A cradle that tips film rolls from level to upright swings on two steel stub pins, one at each side. Design the bearing between pin and cradle.

- Pin: 44.95 mm, ground. It reaches 44.5 mm into the cradle's hub, measured from the hub's end face.
- Hub: steel, bored 53 mm, 76 mm outside, 87 mm long. The bearing stays in it.
- A fixed side plate faces the hub's end at 4.8 mm. The cradle must not rub on it, steel on steel.
- Load: 5.7 kN across the pin, from the tilt cylinder and half the weight.
- Motion: 90 degrees and back at 18 degrees a second, 100,000 times.
- Grease comes through a hole in the pin, about 20 mm inside the hub.
- Two per machine: 80 a year.

Slow quarter turns under load suit a greased plain bearing. Over 45 mm of bore and 45 mm of length the pressure is 5,700 / (45 x 45) = 2.8 MPa, low for phosphor bronze. The length matches the pin's reach, and the grease hole comes out near its middle.

A flange of 66 x 4 mm lies on the hub's end. It leaves 0.8 mm to the side plate, so if the cradle drifts sideways, bronze touches first.

The outside is 53.08 mm, an interference of 0.08 in the hub. Pressing in closes the bore, so I turn it to 45.05 mm. A 1 mm chamfer starts it in the hub, and another at the flange leads the pin in.

At 80 a year it is turned from cored bronze bar. Outside, shoulder and bore are cut in one chucking, so they run true to each other.

The part in CadQuery (millimetres):

```python
"""Bush."""

import cadquery as cq

LEAD = 1  # lead-in chamfer: outside for the hub, in the flange's bore for the pin
PLAY = 0.05  # added to the bore, since pressing in closes it
BUSH_BORE = 45
BUSH_OD = 53
BUSH_L = 45
BUSH_FLANGE = 66
BUSH_FLANGE_T = 4
BUSH_TIGHT = 0.08

pin = BUSH_BORE

od, bore = BUSH_OD + BUSH_TIGHT, pin + PLAY
barrel = cq.Workplane("XY").circle(od / 2).extrude(-BUSH_L).edges("<Z").chamfer(LEAD)
flange = cq.Workplane("XY").circle(BUSH_FLANGE / 2).extrude(BUSH_FLANGE_T).edges(">Z").chamfer(0.5)

bush = (
    barrel.union(flange)
    .faces(">Z")
    .workplane(origin=(0, 0, 0))
    .hole(bore)
    .faces(">Z")
    .edges(cq.selectors.RadiusNthSelector(0))
    .chamfer(LEAD)
    .faces("<Z")
    .edges(cq.selectors.RadiusNthSelector(0))
    .chamfer(0.5)
)

result = bush
```
